This tray carries a 384-well plate into a PCR instrument, sets it on a heated block and sinks a little further. People and robots load it. Plan datum: plate centre. Heights: from the underside of the arm that carries the tray, when fully down.

- Plate: 127.76 x 85.48 mm, 10 mm high, standing on a rim 2.9 mm wide. It is gripped by its long sides. Well A1 is at (-x, +y).
- Tray down, the plate's rim stands at -4 mm and must be free of the tray. A fixed frame lies at -7.5 mm, a hot lid at +6 mm.
- The block, 110 x 74 mm, rises through the tray. So do 4 mm pins at x = ±63, y = 0 and ±22.
- The arm, 44 mm wide, lies on top along the line from its shaft at (150, -150) to the plate centre, ending 117 mm from the shaft. M4 screws from above, measured from the shaft along and left of that line: (110, ±13), (98, 0), (86, 12).
- Up to 105 °C nearby.
- 400 a year.

The heights leave little room. The tray is 7 mm thick, 0.5 mm above the frame when down. The plate stands on ledges 1.5 mm thick, whose tops then lie at -5.5 mm, so the rim is free by 1.5 mm.

The nest is 128.4 x 86.2 mm, about 0.3 mm a side. A 45° lead-in, 1.2 mm deep, guides in a plate put down slightly off. Round 7 mm reliefs clear the corners, which a cutter could not leave sharp.

The opening inside the ledges is 121 x 79 mm. It passes the block with at least 2.5 mm and still supports the rim. A second opening, 135 x 56 mm, cuts through the end ledges for the pins and leaves 8.5 mm of end wall.

Notches 40 mm wide and 3 mm deep in both long sides give fingers or a gripper more of the plate to hold. A small dimple marks A1.

A 44 mm tab runs out from one corner under the arm, with four M4 threads. Nest, ledges and lead-in are milled in one set-up, so they stay in line.

The part in FreeCAD (millimetres):

```python
"""Holder. x = y = 0 is the plate's centre; z = 0 is the tray's underside, 7 mm below the underside of the arm."""

import FreeCAD as App
import Part
from FreeCAD import Vector


def grid(xs, ys):
    return [(x, y) for x in xs for y in ys]


def corners(w, h, at=(0, 0)):
    return grid((at[0] - w / 2, at[0] + w / 2), (at[1] - h / 2, at[1] + h / 2))


NEST = (128.4, 86.2)
REACH = 150
ARM_ANGLE = 135
HOLDER = (152, 110)
HOLDER_T = 7
LEDGE = 1.5
ARM_W = 44
HOLDER_HOLES = [(110, -13), (110, 13), (98, 0), (86, 12)]  # M4, from the shaft: along the arm's line and left of it
Z = Vector(0, 0, 1)


def upright(shape):
    """The vertical edges of a prism."""
    return [e for e in shape.Edges if e.BoundBox.ZLength > 0.1]


def pad(size, z0, z1, r=0):
    """A centred rectangle with corner radius r, extruded from z0 to z1."""
    w, h = size
    box = Part.makeBox(w, h, z1 - z0, Vector(-w / 2, -h / 2, z0))
    return box.makeFillet(r, upright(box)) if r else box


def rod(d, z0, z1, at=(0, 0)):
    return Part.makeCylinder(d / 2, z1 - z0, Vector(at[0], at[1], z0))


# the arm's frame, seen from the middle of the plate
ALONG_ARM = App.Placement(Vector(REACH, -REACH, 0), App.Rotation(Z, ARM_ANGLE))
NEST_LEAD = 1.2

arm = Part.makeBox(90, ARM_W, HOLDER_T, Vector(125 - 90 / 2, -ARM_W / 2, 0))
arm = arm.transformed(ALONG_ARM.toMatrix())
holder = pad(HOLDER, 0, HOLDER_T).fuse(arm).removeSplitter()
holder = holder.makeFillet(10, upright(holder))

holder = holder.cut(pad(NEST, LEDGE, HOLDER_T))  # SBS nest
for at in corners(NEST[0] - 3, NEST[1] - 3):
    holder = holder.cut(rod(7, LEDGE, HOLDER_T, at))

# 45 degree lead into the nest
lead = pad((NEST[0] + 2 * NEST_LEAD, NEST[1] + 2 * NEST_LEAD), HOLDER_T - NEST_LEAD, HOLDER_T + 1, NEST_LEAD + 1)
lead = lead.makeChamfer(NEST_LEAD, [e for e in lead.Edges if e.BoundBox.ZMax < HOLDER_T])
holder = holder.cut(lead)

holder = holder.cut(pad((121, 79), 0, LEDGE, 4))
holder = holder.cut(pad((135, 56), 0, HOLDER_T, 4))  # the pins pass here
holder = holder.cut(pad((40, 2 * HOLDER[1]), 4, HOLDER_T))  # for fingers or a gripper
holder = holder.cut(rod(2.5, HOLDER_T - 1.5, HOLDER_T, (-70.5, 36)))  # marks A1
for x, y in HOLDER_HOLES:
    place = ALONG_ARM.multVec(Vector(x, y, 0))
    holder = holder.cut(rod(4, -1, HOLDER_T + 1, (place.x, place.y)))

result = holder.removeSplitter()
Part.show(result)
```
